Rubber toothed belts run on the drums of a tracked robot and would walk off sideways when it turns. Each end of each drum needs an edge that keeps them on.

- Drum: 138.2 mm across its teeth, open bore 121 mm, with four M3 threads in each end face at 64.8 mm radius, evenly spaced.
- The belt's back stands 2.4 mm above the teeth; its lugs reach 80 mm radius, which is the ground.
- Bearing housing and flipper drive pass through the drum's bore.
- A flipper plate stands 4 mm from the drum's outer end and can turn against it.
- Side force from the belt in a turn: about 80 N.
- Grit, water and rubble.
- 160 a year.

The edge must stand higher than the belt's back but stay off the ground. At 146 mm across, it rises 3.9 mm above the drum, 1.5 mm past the belt's back, and keeps 7 mm from the ground.

Only 4 mm is free at the outer end. A flat ring 3 mm thick leaves 1 mm to the flipper plate, and its screws must be sunk. An M3 countersink is 1.7 mm deep, so 3 mm sheet holds it. The bore matches the drum's 121 mm, which keeps the way through open and leaves about 1 mm of metal inside each screw head.

At 160 a year, laser-cut 5052 is quick, with the countersinks made in a jig. The ring is symmetrical, so the same piece serves both ends. Black anodising protects it from wet grit.

The model, in CadQuery:

```python
"""Rim."""

import cadquery as cq

CLEAR = {3: 3.4, 4: 4.5, 5: 5.5, 6: 6.6}
SUNK_HEAD = 2.24  # times the thread
DRUM_BORE = 121
RIM_D = 146
RIM_T = 3
RIM_SCREW_R = 64.8
RIM_SCREWS = 4

rim = (
    cq.Workplane("XY")
    .circle(RIM_D / 2)
    .circle(DRUM_BORE / 2)
    .extrude(RIM_T)
    .faces(">Z")
    .workplane(origin=(0, 0, RIM_T))
    .polarArray(RIM_SCREW_R, 0, 360, RIM_SCREWS)
    .cskHole(CLEAR[3], SUNK_HEAD * 3, 90)
)

result = rim
```
